The tail of a servo motor on a robot's wrist is closed by a cast cover, in a hall full of dust. Design the seal between them.

From the motor's axis:
- Motor tail and cover share one outline: an octagon, 128 across its upright and level flats and 123 across its slanted ones, with corners of radius 10.
- The tail has a round opening of 86, which must stay free.
- The cover's rim is about 7 wide. It thickens to bosses of about 19 round its screws.
- Four M5 screws sit 55 out, behind the middle of the upright and level flats.
- Both faces are flat and machined.
- The cover is seldom opened. 5 to 40 °C. 200 a year.

Between two machined faces a thin flat seal is enough. This one is cut from 1 mm EPDM sheet, a rubber that ages slowly under a cover that is seldom lifted.

The outside is the octagon of motor and cover, so the edges line up and it can be laid in place by eye. The inside is a smaller octagon, 96 across, which stays at least 3 mm clear of the motor's opening.

The ring is thus 16 wide on the flats, more than the cover's 7 mm rim needs. The width is there for the screws: their 5.5 mm holes, 55 out, keep about 6 mm of rubber outside and 4 mm inside, so the seal runs unbroken round each screw and the sheet doesn't tear in handling.

CAD program (CadQuery, mm):

```python
"""Wrist cover gasket."""

import math
import cadquery as cq

CLEAR = {3: 3.4, 4: 4.5, 5: 5.5, 6: 6.6, 8: 9, 10: 11, 12: 13.5, 16: 17.5, 24: 26}


def polar(r, angle, x=0, y=0):
    return x + r * math.cos(math.radians(angle)), y + r * math.sin(math.radians(angle))


def ring(d, count, first=0):
    return [polar(d / 2, first + 360 * k / count) for k in range(count)]


COVER_GASKET = 1
TOOL_MOTOR = dict(side=130, lid=ring(110, 4))


def octagon(side, r):
    a, b = side / 2 - r, side / 2 * 0.36 - r * 0.41
    centres = [(a, -b), (a, b), (b, a), (-b, a), (-a, b), (-a, -b), (-b, -a), (b, -a)]
    return cq.Workplane("XY").polyline(centres).close().offset2D(r, "arc")


motor = TOOL_MOTOR

gasket = (
    octagon(motor["side"] - 2, 10)
    .extrude(COVER_GASKET)
    .cut(octagon(motor["side"] - 34, 10).extrude(COVER_GASKET))
    .pushPoints(motor["lid"])
    .circle(CLEAR[5] / 2)
    .cutThruAll()
)

result = gasket
```
